- Job: one sheet of a stator tooth. Twelve teeth, each wound singly beforehand, close into a ring round the rotor; a tooth is 76 mm long.
- Datum: the motor axis, with x along the middle of the tooth. Each tooth takes 30°.
- Rotor: 38 mm across its band, eight poles, 0.5 mm air gap, about 0.9 T in the gap, up to 5000 rpm (333 Hz).
- Housing: aluminium, bore 80 mm, to be gripped 0.1 mm tight. In front of the teeth its bore narrows to 78 mm and has four pockets 1.5 mm deep, which the resin fills.
- Pegs of 1.7 mm enter the end sheets at x = 37.4, y = 0.
- Coil: 102 turns of 0.6 mm wire over 0.5 mm insulation.
- Resin is poured round the finished ring and should hold it from turning.
- Yearly need: 5,000 motors, each with twelve such teeth.

At 333 Hz solid iron would overheat, so the tooth is a stack of 0.5 mm M400-50A, 152 sheets high. That is about nine million sheets a year, which settles on a high-speed press.

The gap flux over a tooth pitch of 10.2 mm has to pass the tooth: 0.9 x 10.2 / 5.6 = 1.6 T at a width of 5.6 mm. At 5 mm it would run at 1.8 T, close to saturation, and a wider tooth would take room from the copper. The shoe spreads to 8.6 mm and leaves a slot opening of about 1.5 mm at the bore. The coil is wound before the ring is closed, so no wire has to pass that opening.

One edge of the yoke has a tongue 0.9 mm high and the other its groove, so neighbours line up as the ring closes. The peg hole is 2 mm, and a groove 2 x 0.5 mm in the back lets resin in. The outside is 80.1 mm across for the shrink.

The part in OpenSCAD (millimetres):

```openscad
// Tooth lamination.

$fn = 360;

STATOR_SEAT_D = 80;
TEETH = 12;
TOOTH_ANGLE = 360 / TEETH;
LAMINATION_T = 0.5;
STATOR_SHRINK = 0.1;  // it centres the teeth; at full heat the potting in the housing's pockets carries the torque
STATOR_D = STATOR_SEAT_D + STATOR_SHRINK;
STATOR_BORE = 39;
// from the axis, along the tooth
TOOTH_W = 5.6;
YOKE_AT = 34.5;
SHOE_AT = 21.6;
SHOE_TIP_W = 8.6;
SHOE_SLOPE = 45;
TONGUE_R = 37.9;
TONGUE_W = 2.2;
TONGUE_H = 0.9;
BACK_GROOVE_W = 2;
BACK_GROOVE_DEEP = 0.5;
PEG_R = 37.4;
PEG_HOLE = 2;

function polar(radius, angle) = radius * [cos(angle), sin(angle)];

function lean(length, angle) = length * tan(angle);

function reversed(points) = [for (i = [len(points) - 1 : -1 : 0]) points[i]];

// The points of an arc about the axis, without its ends.
function arc(radius, from, to) =
    let (steps = ceil($fn * abs(to - from) / 360))
    [for (i = [1 : steps - 1]) polar(radius, from + (to - from) * i / steps)];

// The edge of a tooth's yoke, outward: a tongue on one side and its groove on the other.
function seam(side) =
    let (
        along = polar(1, side * TOOTH_ANGLE / 2),
        across = polar(1, side * TOOTH_ANGLE / 2 + 90)
    )
    [
        along * (YOKE_AT / along.x),
        along * (TONGUE_R - TONGUE_W / 2),
        along * TONGUE_R + across * TONGUE_H,
        along * (TONGUE_R + TONGUE_W / 2),
        along * (STATOR_D / 2)
    ];

// The side of a tooth from its yoke in to the bore.
function shoe(side) =
    let (
        tip = SHOE_TIP_W / 2,
        drop = lean((SHOE_TIP_W - TOOTH_W) / 2, SHOE_SLOPE)
    )
    [
        [YOKE_AT, side * TOOTH_W / 2],
        [SHOE_AT, side * TOOTH_W / 2],
        [SHOE_AT - drop, side * tip],
        [sqrt(pow(STATOR_BORE / 2, 2) - pow(tip, 2)), side * tip]
    ];

// the dimples that lock a stack together are left out
module lamination() {
    tip_angle = asin(SHOE_TIP_W / STATOR_BORE);

    linear_extrude(LAMINATION_T)
        difference() {
            polygon(concat(
                arc(STATOR_D / 2, -TOOTH_ANGLE / 2, TOOTH_ANGLE / 2),
                reversed(seam(1)),
                shoe(1),
                arc(STATOR_BORE / 2, tip_angle, -tip_angle),
                reversed(shoe(-1)),
                seam(-1)
            ));
            translate([STATOR_D / 2, 0])
                square([2 * BACK_GROOVE_DEEP, BACK_GROOVE_W], center = true);
            translate([PEG_R, 0])
                circle(d = PEG_HOLE);
        }
}

lamination();
```
